This lid closes the outer side of a robot's lower leg. It comes off often: the knee drive, its brake and a spring strut are all serviced through it.

From the knee axis, with u outward and z up, it sits on a cover whose edge lies at u 72 at the knee, 65 at z −125, 57 at −240 and 45 at −370. Seen from the side, the edge is a 60 mm radius round the knee, 35 mm half width at z −100, 42 from −190 to −260, and 39 at the bottom. Over the top of the knee the cover is open for 60°, 30° to each side of straight up, so the lid has no edge under it there. The cover has six M3 inserts, 6 mm deep, in pairs at z −112, −225 and −290. They lie 7.5 mm in from the edge and 1 mm below it.

Under the lid, cables rise to about u 99 on the knee axis, and a solenoid to u 88 at z −104. Beyond that, keep it slim, because the wearer has to pass doors. It must fit either leg. Two a year; expect knocks from crutches.

Cables at u 99 set the height. The crown is at u 102 over the knee, and its 2 mm wall leaves room to u 100. From there it falls to u 51 at the ankle, following what lies underneath. Across the leg it is a full arch, which stiffens a thin wall against knocks better than a flat lid would. It is symmetrical front to back, so turning it round serves the other leg.

At two a year I print it in PA12 powder. It is some 430 mm long, so it is drawn tilted 38° for the printer.

Six pillars, 9.4 mm across, reach down to the inserts. Each has a 6.6 mm well that sinks the screw's head and leaves a 2.5 mm floor. An M3 × 8 screw then has 5.5 mm in the insert. The screw holes are 4 mm, which allows for shrinkage over this length. The edge stays 0.3 mm off the cover, so the pillars seat and not the rim.

CAD program (build123d, mm):

```python
"""Shank side lid."""

import functools
import math
from build123d import *

LID_HOLE, LID_WELL = 4, 6.6  # for M3 button heads in printed lids, with room for shrinkage
COVER_R = 60
COVER_U = 20
LID_WALL = 2
SEAM = 0.3
LID_SCREW_IN = 7.5
LID_PILLAR_D = 9.4
LID_FLOOR = 2.5
ASLANT = Rot(38, 0, 0)  # long covers are printed corner to corner
THIGH_COVER = dict(flank=[(COVER_R, 0), (COVER_R, -60), (44, -240), (44, -330), (37, -346)],
                   inner=[(COVER_U, -52), (-25, -86), (-47, -300), (-47, -350)],
                   side=[(-346, 25, 31), (-325, 26, 38), (-275, 30, 39), (-195, 40, 57), (-145, 53, 79), (-85, 66, 97), (0, 70, 102), (COVER_R, 70, 102)],
                   screws=(-70, -170, -258), ribs=())
SHANK_COVER = dict(flank=[(COVER_R, 0), (35, -49), (35, -100), (42, -190), (42, -260), (39, -370)],
                   inner=[(COVER_U, -54), (0, -68), (-6, -235), (-10, -374)],
                   side=[(-370, 45, 51), (-240, 57, 73), (-125, 65, 90), (-60, 71, 98), (0, 72, 102), (COVER_R, 72, 102)],
                   screws=(-112, -225, -290), ribs=((46, -128), (44, -166)))
STAND, HANG = (Align.CENTER, Align.CENTER, Align.MIN), (Align.CENTER, Align.CENTER, Align.MAX)
X, Y, Z = Vector(1, 0, 0), Vector(0, 1, 0), Vector(0, 0, 1)


def at(point, z=Z, x=None):
    """A place whose z points the given way."""
    return Plane(point, x_dir=x, z_dir=z).location


def polar(radius, degrees):
    return radius * math.cos(math.radians(degrees)), radius * math.sin(math.radians(degrees))


def drill(places, d, depth):
    with Locations(*places):
        Cylinder(d / 2, depth, align=HANG, mode=Mode.SUBTRACT)


def eased(rows, x):
    """The row at x, on curves that pass through the given rows and never overshoot them."""
    rates = [[(v - u) / (b[0] - a[0]) for u, v in zip(a, b)] for a, b in zip(rows, rows[1:])]
    slopes = [rates[0], *([2 * p * q / (p + q) if p * q > 0 else 0 for p, q in zip(a, b)] for a, b in zip(rates, rates[1:])), rates[-1]]
    k = min(max(sum(r[0] <= x for r in rows) - 1, 0), len(rows) - 2)
    h = rows[k + 1][0] - rows[k][0]
    t = (x - rows[k][0]) / h
    return [(1 + 2 * t) * (1 - t) ** 2 * a + t * (1 - t) ** 2 * h * p + t * t * (3 - 2 * t) * b + t * t * (t - 1) * h * q
            for a, b, p, q in zip(rows[k], rows[k + 1], slopes[k], slopes[k + 1])]


def spread(first, last, count):
    return [first + (last - first) * k / (count - 1) for k in range(count)]


def arch(middle, across, up, power):
    """Half a superellipse from middle + across over middle + up to middle - across."""
    rays = [polar(1, angle) for angle in range(0, 181, 15)]
    points = [middle + (across * a + up * b) / (abs(a) ** power + abs(b) ** power) ** (1 / power) for a, b in rays]
    return Edge.make_spline(points, [up * math.radians(15), up * -math.radians(15)], parameters=list(range(len(rays))), scale=False)


def flank(cover, inset=0):
    """Half a cover's side view as (y, z): over the drum, then down the leg."""
    radius = COVER_R - inset
    points = [(y - inset, z) for y, z in cover["flank"]]
    points[-1] = (points[-1][0], points[-1][1] + inset)
    if points[1][0] < radius:  # a neck under the drum
        points = [(points[1][0], -math.sqrt(radius ** 2 - points[1][0] ** 2)), *points[2:]]
    with BuildSketch() as side:
        with BuildLine():
            ThreePointArc((0, radius), polar(radius, 45), points[0])
            Polyline(*points, (0, points[-1][1]), (0, radius))
        make_face()
        for point in points[:-1]:
            if point[1] < 0:
                fillet(side.vertices().sort_by_distance((*point, 0))[0], 20 + inset if point in (points[0], points[-2]) else 200)
    return side.sketch


def flank_points(cover, inset, count):
    """Points at even steps down the flank."""
    edges = flank(cover, inset).edges().filter_by(lambda e: e.center().X > 0.1).sort_by(Axis.Y)[1:]
    wire = Wire(edges)
    ends = (0.015, 1) if (wire @ 0).Y > 0 else (0.985, 0)
    return [(p.X, p.Y) for p in wire.positions(spread(*ends, count))]


def half_depth(cover, z):
    return eased([(z, y) for y, z in flank_points(cover, 0, 60)[::-1]], z)[1]


def front_view(cover, inner, seam):
    """Between the inner edge and the seam, each moved outward by so much."""
    rows = cover["side"]
    top, bottom = COVER_R + 5, rows[0][0] - 4
    edge = [(eased(rows, z)[1] + seam, z) for z in spread(bottom, top, 16)]
    with BuildSketch(Plane.XZ) as front:
        with BuildLine():
            Spline(*edge)
            Polyline(edge[-1], (COVER_U + inner, top), *[(u + inner, z) for u, z in cover["inner"]], edge[0])
        make_face()
    return front.sketch


@functools.cache
def lid_screws(link):
    """Where the side lid bears on its cover."""
    cover = COVERS[link]
    return [at((eased(cover["side"], z)[1] - 1, way * (half_depth(cover, z) - LID_SCREW_IN), z), X, Y) for z in cover["screws"] for way in (-1, 1)]


COVERS = {"thigh": THIGH_COVER, "shank": SHANK_COVER}
link = "shank"

cover = COVERS[link]

def body(inset):
    wires = []
    for half, z in flank_points(cover, inset, 39):
        _, seam, crown = eased(cover["side"], z)
        base, dome = seam - 3 - inset, (1 - (max(z, 0) / (COVER_R - inset)) ** 3) ** (1 / 3)
        top = arch(Vector(base, 0, z), Y * half, X * (3 + inset + (crown - inset - seam) * dome), 3)
        wires.append(Wire([top, Edge.make_line(top @ 1, top @ 0)]))
    return Solid.make_loft(wires)

with BuildPart() as pillars:
    with Locations(*lid_screws(link)):
        Cylinder(LID_PILLAR_D / 2, COVER_R, align=STAND)
with BuildPart() as upright:
    add(body(0))
    add(body(LID_WALL) - pillars.part, mode=Mode.SUBTRACT)
    add(extrude(front_view(cover, -COVER_R, SEAM), 2 * COVER_R, both=True, mode=Mode.PRIVATE) - pillars.part, mode=Mode.SUBTRACT)
    wells = [p * Pos(0, 0, COVER_R) for p in lid_screws(link)]
    drill(wells, LID_HOLE, COVER_R)
    drill(wells, LID_WELL, COVER_R - LID_FLOOR)
with BuildPart() as lid:
    with Locations(ASLANT):
        add(upright.part)

result = lid.part
```
